This casing holds the corner of a right-angle gearbox, 1,500 a year, within 95 mm square; distances run from the point where the axes cross. Toward the motor, whose face lies at 42.5 mm (73 mm pilot, 2 high, four M6 on a 69.6 square), a 47 mm bearing sits from 21.5 to 33.5 under a 0.3 shim and a DIN 472 circlip; opposite, a 35 mm bearing sits from 28.5 to 39.5 on a 0.5 shim and takes 200 N of outward thrust, and both slide in by hand with a 42 mm gear between them. Toward the output, the barrel's face lies at 42.5, with a 49.96 mm nose 16 long, another 42 mm gear ahead of it, whose washer reaches to 12.5, and four M5 screws, diagonally on a 73 circle, entering 10 mm and holding against 13 N m.

Everything enters from two sides, so I bore from two faces only and leave the others plain. An 85 mm length of 6061 square extrusion gives the outside with little milling, and its solid walls hold the threads.

From the motor's side the bores step down: a 73.04 recess 3 deep, then 47.01, 45 and 35.01. One approach reaches them all, and the 42 mm gear passes with 1.5 mm round it. The seats are 0.01 over the bearings so that these slide. The last bore stops 2.5 mm short of the far face, and that floor takes the 200 N through the shim. In front of the circlip groove 3.85 mm of wall remains.

From the output's side a 50 mm bore takes the nose, and a 43.5 mm passage lets the second gear in with 0.75 mm round it. The M5 holes are tapped 13 deep for 10 mm of screw, the motor's M6 holes 14 deep.

The model, in CadQuery:

```python
"""Bevel housing. Origin at the apex; the output axis is X and the motor sits on +Y."""

import cadquery as cq

CUBE = 85
EDGE, BREAK = 0.5, 0.3  # chamfers
PILOT_D, HOLE_SQUARE = 73, 69.6  # NEMA 34 pilot and hole square, on the motor's face
RECESS_H, MOTOR_SCREW, MOTOR_CORE, MOTOR_TAP_L = 3, 6, 5, 14  # NEMA 34 mount
TIE_CIRCLE = 73
TIE_COUNT = 4
TIE_START = 45
TIE_D = 5
TIE_CORE = 4.2
TIE_TAP_L = 13
TAP_ROOM = 3  # drilled beyond each thread
NOSE_D, PASSAGE_D, PASSAGE_H = 50, 43.5, 38  # the barrel's nose in the cube, way in for the driven bevel
CHAMBER_D, CHAMBER_H = 45, 68.5  # bevel chamber
LIP_T = 2
SLIP = 0.04
SEAT_PLAY = 0.01
B6202, B6005 = (15, 35, 11), (25, 47, 12)  # input shaft
CLIP47 = (47, 49.5, 1.75, 4.4, 6.4, 2.5)
CLIP_PLAY = 0.1
BEVEL_BACK = 28
SHIM_T = 0.5
INPUT_SHOULDER = 21.5
FLOAT_SHIM_T = 0.3
HALF = CUBE / 2
BEVEL_BEARING = BEVEL_BACK + SHIM_T  # from the apex to the bearing behind each bevel gear
X_NOSE = BEVEL_BEARING - HALF
NOSE_L = LIP_T - X_NOSE
INPUT_CLIP = INPUT_SHOULDER + B6005[2]
HOUSING_CLIP = INPUT_CLIP + FLOAT_SHIM_T
NEAR_SEAT_H = HALF - INPUT_SHOULDER + SHIM_T  # the near bearing stays off its shoulder: the far one takes the bevel's thrust
FAR_SEAT_H = HALF + BEVEL_BEARING + B6202[2] + SHIM_T


def rims(piece, d):
    """The round edges of that diameter."""
    return piece.edges("%CIRCLE").filter(lambda edge: abs(2 * edge.radius() - d) < 0.001)


motor_face = cq.Workplane("ZX", origin=(0, HALF, 0))
front = cq.Workplane("YZ", origin=(HALF, 0, 0))
near, far = B6005[1] + SEAT_PLAY, B6202[1] + SEAT_PLAY  # the load stands still on these outer rings, so they may slide

cube = cq.Workplane("XY").box(CUBE, CUBE, CUBE).edges().chamfer(EDGE)

# NEMA 34 mount
for d, depth in ((PILOT_D + SLIP, RECESS_H), (near, NEAR_SEAT_H), (CHAMBER_D, CHAMBER_H), (far, FAR_SEAT_H)):
    cube = cube.cut(motor_face.circle(d / 2).extrude(-depth))
cube = (
    cube.copyWorkplane(motor_face)
    .rarray(HOLE_SQUARE, HOLE_SQUARE, 2, 2)
    .cboreHole(MOTOR_CORE, MOTOR_SCREW, MOTOR_TAP_L, MOTOR_TAP_L + TAP_ROOM)
)
cube = cube.cut(
    cq.Workplane("ZX", origin=(0, HOUSING_CLIP, 0)).circle(CLIP47[1] / 2).extrude(CLIP47[2] + CLIP_PLAY)
)

for d, depth in ((NOSE_D, NOSE_L + EDGE), (PASSAGE_D, PASSAGE_H)):
    cube = cube.cut(front.circle(d / 2).extrude(-depth))
cube = (
    cube.copyWorkplane(front)
    .polarArray(TIE_CIRCLE / 2, TIE_START, 360, TIE_COUNT)
    .cboreHole(TIE_CORE, TIE_D, TIE_TAP_L, TIE_TAP_L + TAP_ROOM)
)

for d, end, size in ((PILOT_D + SLIP, ">Y", BREAK), (near, ">Y", BREAK), (far, ">Y", EDGE), (NOSE_D, ">X", EDGE)):
    cube = rims(cube, d).edges(end).chamfer(size)

result = cube
```
